Design the fork of a pallet truck; one piece serves left and right, 400 a year. Measure y from the front face of the load frame's 6 mm front wall, z from the floor, x from the fork's centre line.

- It starts behind that wall, has a 12 mm brace on one flank, and meets the nose at y 1,070.
- It carries 1,000 kg of pallet. A 25 mm shaft at y 830, z 36 pulls it tipward with 37 kN.
- On the shaft swings a rocker 136 wide between two 10 mm doublers. Its ears, 88 wide, reach z 82.5.
- Beyond are 80 mm rollers, 70 wide, at y 908 and 1,012, z 40.
- A 28 mm push rod runs at z 62 to 65, its eyes 50 wide and 35 high.
- Levers 76 wide rise through the heel, back to y 167.
- A sensor lead rises at y 36, 52 off centre, on the inner side.
- Rollers climb 22 mm boards under a pallet deck at z 122.

The fork is a channel open downward, laser cut and folded from 6 mm S355, so that the rod and rocker lie inside it.

Rocker, doublers and two walls add up to 168 mm, so it is 170 wide. The top is at 85: with the rollers on a 22 mm board the far end rises to about 109, still under the deck.

The moving parts come up into the top plate, so it has a stepped window: 34 mm over the rod, 56 over the eye and 94 over ears and rollers, 3 mm clear each side of rod, eye and ears. A slot 82 wide frees the levers.

Beside the 56 mm window, 1,230 mm² remain. The shaft pulls about 32 mm below that section's centre, which bends it with 1.2 kN m; bending and pull together make about 150 MPa, and S355 leaves room for the pallet's weight on top.

The legs end 28 above the floor, but from the shaft on they go down to 18, to keep metal under its hole. Lead holes on both sides let one piece serve either hand.

The model, in CadQuery:

```python
"""Fork."""

import cadquery as cq

SIDES = (-1, 1)
BOX_T = 6
HEEL = 230
BOX_FRONT = BOX_T
FORK_PORT = (52, 36)
FORK_W = 170
FORK_T = 6
FORK_R = 10
FORK_L = 950
FORK_TOP = 85
FORK_LOW = 28
TIP_LOW = 18
TIP = HEEL + FORK_L
TIP_L = 110
LEVER_AXLE = (125, 117)
ROCKER_AXLE, ROD_TOE, BOGIE_AXLE = (830, 36), (818, 65), (960, 40)
MAIN_PIN_D = 25
MAIN_BUSH_L = 25
EYE_W = 2 * MAIN_BUSH_L
LEVER_T = 12
JAW = EYE_W + 2
ROCKER_EAR = (JAW / 2, 44)
ROD_D = 28
JAW_HALF = JAW / 2 + LEVER_T


def outline(*corners):
    """A face through (x, y) corners; a third number rounds that corner."""
    points = [c[:2] for c in corners]
    sketch = cq.Sketch().polygon([*points, points[0]])
    for c in corners:
        if len(c) > 2 and c[2]:
            corner = cq.selectors.NearestToPointSelector((c[0], c[1], 0))
            sketch = sketch.reset().vertices(corner).fillet(c[2])
    return sketch.reset()


def both_halves(*corners):
    """The outline whose right half is given."""
    return outline(*corners, *[(-c[0], *c[1:]) for c in reversed(corners) if c[0]])


def window(x0, y0, x1, y1, r=0):
    return outline((x0, y0, r), (x1, y0, r), (x1, y1, r), (x0, y1, r))


def bar(width, top, r):
    """A bar as long as the fork, with its two upper edges rounded."""
    return (
        cq.Workplane("XY", origin=(0, BOX_FRONT, TIP_LOW))
        .box(width, end - BOX_FRONT, top - TIP_LOW, centered=(True, False, False))
        .edges("|Y and >Z")
        .fillet(r)
    )


half, end, pivot, toe = FORK_W / 2, TIP - TIP_L, ROCKER_AXLE[0], ROD_TOE[0]
rod, eye, ears = ROD_D / 2 + 3, EYE_W / 2 + 3, ROCKER_EAR[1] + 3  # half widths of the window over each

fork = bar(FORK_W, FORK_TOP, FORK_R + FORK_T).cut(bar(FORK_W - 2 * FORK_T, FORK_TOP - FORK_T, FORK_R))

side = cq.Workplane("YZ")
low = outline((0, 0), (pivot - 10, 0), (pivot - 10, TIP_LOW), (pivot - 62, FORK_LOW, 50), (0, FORK_LOW))
fork = fork.cut(side.placeSketch(low).extrude(half, both=True))
fork = fork.cut(side.pushPoints([ROCKER_AXLE]).circle(MAIN_PIN_D / 2).extrude(half, both=True))

top = cq.Workplane("XY", origin=(0, 0, FORK_TOP))
lever_window = window(-JAW_HALF - 3, -40, JAW_HALF + 3, LEVER_AXLE[0] + 68, 15)
rod_window = both_halves(
    (rod, toe - 300, 16),
    (rod, toe - 115, 10),
    (eye, toe - 95, 10),
    (eye, toe - 50, 10),
    (ears, toe - 25, 10),
    (ears, BOGIE_AXLE[0] + 90, 20),
)
fork = fork.cut(top.placeSketch(lever_window).extrude(-FORK_T))
fork = fork.cut(top.pushPoints([(s * FORK_PORT[0], FORK_PORT[1]) for s in SIDES]).circle(10 / 2).extrude(-FORK_T))
fork = fork.cut(top.placeSketch(rod_window).extrude(-FORK_T))

result = fork
```
